- Three of these support a wafer or mask holder on piezo lifts, equally spaced on a 720 mm circle. Together they must fix its position repeatably, yet let it grow from the centre.
- Above: an 18 mm steel ball on the post's axis. A sprung M5 screw on the same axis passes down through the ball and draws it onto the post with 250 N.
- Below: the top of the lift's column, the datum for heights, with a 14 mm bore, 18 mm deep. The lifts face different ways, so the column gives no direction toward the circle's centre.
- The ball's seat may lie at most 54 mm above the column.
- Load: 30 kg x 9.81 / 3 = 98 N of weight besides the screw's pull. Count 30 x 2 = 60 N sideways on one post.
- It rises 0.15 mm in use.
- The room is clean, at 20 ± 1 °C, and lubricant is forbidden.
- Yearly need: 60.

Three vee grooves that point to the circle's centre hold three balls in every direction, while the holder can still grow outward along them. Each post therefore has one 90° groove, 7 mm deep, across a 26 mm head. An 18 mm ball touches its flanks 0.6 mm below the top. A 2 mm slot clears the root.

**Hardness decides the material.** One flank takes up to (98 + 250 + 60) / √2 = 290 N. The contact pressure is (6 x 290 x 110,000² / (π³ x 9²))^(1/3), about 2,030 N/mm². Soft stainless would dent, and the holder would no longer return to its place. 420 resists rust and hardens to 50 HRC. Only the groove is hardened, so the thread stays tough.

**Spigot:** 13.95 mm in diameter and 16 mm long. Being round, it can be turned until the groove points to the centre, then bonded.

**Head height:** 20 mm leaves 12 mm of full M5 thread below the groove, all of it above the spigot.

The post is turned from bar, grooved on a mill, hardened and ground.

The model, in build123d:

```python
"""Lift post."""

from collections import namedtuple
from build123d import *

ON_TOP, BELOW = (Align.CENTER, Align.CENTER, Align.MIN), (Align.CENTER, Align.CENTER, Align.MAX)
TURNED_EDGE = 0.7
POST_D, POST_H = 26, 20
SPIGOT_HOLE, SPIGOT_PLAY, SPIGOT_L = 14, 0.05, 16  # the post is turned to point to the middle, and bonded into the column
VEE_DEPTH, VEE_RELIEF = 7, 2  # the three grooves take the holder's 18 mm balls
HOLD_DOWN, HOLD_DOWN_DEPTH = 5, 20  # a thread in each groove's root, for the holder's sprung screw, which draws its ball down with 250 N
Thread = namedtuple("Thread", "pitch clear bore head key")
METRIC = {3: Thread(0.5, 3.4, 6.5, 5.5, 2.5), 4: Thread(0.7, 4.5, 8, 7, 3), 5: Thread(0.8, 5.5, 10, 8.5, 4),
          6: Thread(1, 6.6, 11, 10, 5), 8: Thread(1.25, 9, 15, 13, 6), 10: Thread(1.5, 11, 18, 16, 8)}


def drill(mouths, d, depth):
    with Locations(*mouths):
        Cylinder(d / 2, depth, align=BELOW, mode=Mode.SUBTRACT)


def tap(mouths, d, depth):
    """Tapped holes, with the core hole three pitches deeper."""
    drill(mouths, d, depth)
    drill(mouths, d - METRIC[d].pitch, depth + 3 * METRIC[d].pitch)


with BuildPart() as post:
    Cylinder(POST_D / 2, POST_H, align=ON_TOP)
    chamfer(post.edges().filter_by(GeomType.CIRCLE), TURNED_EDGE)
    Cylinder((SPIGOT_HOLE - SPIGOT_PLAY) / 2, SPIGOT_L, align=BELOW)
    chamfer(post.edges().group_by(Axis.Z)[0], TURNED_EDGE)
    with BuildSketch(Plane.YZ):
        with Locations((0, POST_H)):
            RegularPolygon(VEE_DEPTH, 4)
            SlotCenterToCenter(2 * VEE_DEPTH, VEE_RELIEF, rotation=90)
    extrude(amount=POST_D, both=True, mode=Mode.SUBTRACT)
    tap([Pos(0, 0, POST_H)], HOLD_DOWN, HOLD_DOWN_DEPTH)

result = post.part
```
